The lid of a melting furnace swings on a post fixed to the rear of its hot chamber. The post also stops the lid when open. The datum is the centre of the chamber's underside.

- Chamber: steel, 177.4 mm across, 187 mm high, with a weld seam up its rear that should be hidden.
- Cap on the chamber: 179.8 mm across, from 176 to 190 mm height.
- Hinge axis: level, 95.5 mm behind the centre, 217.2 mm up, for an M4 screw.
- Lid's hinge leaf: a channel 39 mm wide. With the lid shut, its flat back lies 12 mm above the axis, and its tail sweeps a 13.4 mm radius.
- The lid weighs 0.5 kg and must rest open at 125°, its centre then 53 mm behind the axis.
- A guard leaves a 50 mm wide opening for the post.
- Rear limit: 120 mm behind the centre.
- 3,000 a year, at about 200 °C.

One folded channel can be post, hinge ears and stop at once. It is laser-cut from 2 mm steel, bent twice and welded to the chamber by the edges of its legs. It starts 5 mm above the chamber's underside and covers the seam from there up.

The channel is 44 mm wide, which passes the guard's opening. Its legs stand 40 mm apart inside, so the 39 mm leaf has 0.5 mm a side. Both ears have 4.5 mm holes for the M4 screw.

Above 171 mm the legs step back by 2 mm. Without the step they would cut into the cap; with it they clear it by about 0.8 mm.

The web's inner face lies 16 mm behind the axis, so the leaf's tail passes. The web ends 1.9 mm above the axis, and at 125° the leaf's back comes to lie on that edge. The lid's 260 N·mm (4.9 N × 53 mm) presses there with about 24 N, on a 10.8 mm lever, so weight alone holds it open.

The model, in build123d:

```python
"""Hinge post. The hinge's axis is x. The top edge of the web stops the lid."""

from math import cos, radians, sin
from build123d import *

T = 1.2
BASE_H = 100
FOOT_H = 12
PILLAR_L = 20
PLATE_T = 1.5
SPACER_L = 9
SHELL_D = 177.4
COLLAR_H = 18
FLOOR_H = 30
FLOOR_SEAT = 6.5
CARRIER_H = 142.5
GASKET_FITTED = 8
LID_OPEN = 125
HINGE_T, HINGE_Y, HINGE_Z, HINGE_HOLE, HINGE_EAR = 2, 95.5, 24, 4.5, 7
LEAF_RISE = 12
POST_W, POST_BACK, POST_FOOT, POST_STEP, POST_FRONT, POST_EAR_R = 44, 18, 5, 46, 88.5, 4
MID_Z = FOOT_H + T + BASE_H / 2
DECK_Z = MID_Z + BASE_H / 2
PLATE_Z = DECK_Z + PILLAR_L
SHELL_Z = PLATE_Z + PLATE_T + SPACER_L
HEARTH_Z = SHELL_Z + T + FLOOR_H
CARRIER_Z = HEARTH_Z - FLOOR_SEAT
COLLAR_Z = CARRIER_Z + CARRIER_H + GASKET_FITTED
MOUTH_Z = COLLAR_Z + COLLAR_H
PIN_Z = MOUTH_Z + HINGE_Z
POST_STOP = (LEAF_RISE - (POST_BACK - HINGE_T) * sin(radians(LID_OPEN))) / cos(radians(LID_OPEN))  # the open leaf lies on this edge
POST_DROP = PIN_Z - SHELL_Z - POST_FOOT
POST_TOE = ((SHELL_D / 2) ** 2 - (POST_W / 2 - HINGE_T) ** 2) ** 0.5 - HINGE_Y
POST_FLANGE = [(POST_TOE, -POST_DROP), (POST_TOE, -POST_STEP), (POST_FRONT - HINGE_Y, -POST_STEP),  # it steps back to clear the chamber's cap
               (POST_FRONT - HINGE_Y, HINGE_EAR), (HINGE_EAR, HINGE_EAR), (HINGE_EAR, POST_STOP)]


def channel(width, depth, t, r):
    """A folded U section: its back lies on y = 0, its legs point to -y."""
    with BuildSketch(mode=Mode.PRIVATE) as section:
        Rectangle(width, depth, align=(Align.CENTER, Align.MAX))
        fillet(section.vertices().group_by(Axis.Y)[-1], r + t)
        with Locations((0, -t)):
            RectangleRounded(width - 2 * t, 2 * depth, r, align=(Align.CENTER, Align.MAX), mode=Mode.SUBTRACT)
    return section.sketch


with BuildPart() as post:
    with BuildSketch(Plane.XY.offset(-POST_DROP)), Locations((0, POST_BACK)):
        add(channel(POST_W, POST_BACK - POST_TOE, HINGE_T, HINGE_T))
    extrude(amount=POST_DROP + HINGE_EAR)
    with BuildSketch(Plane.YZ) as side:
        Polygon((POST_BACK, -POST_DROP), *POST_FLANGE, (POST_BACK, POST_STOP), align=None)
        fillet(side.vertices().group_by(Axis.Y)[-1], POST_EAR_R)
        Circle(HINGE_HOLE / 2, mode=Mode.SUBTRACT)
    extrude(amount=POST_W, both=True, mode=Mode.INTERSECT)

result = post.part
```
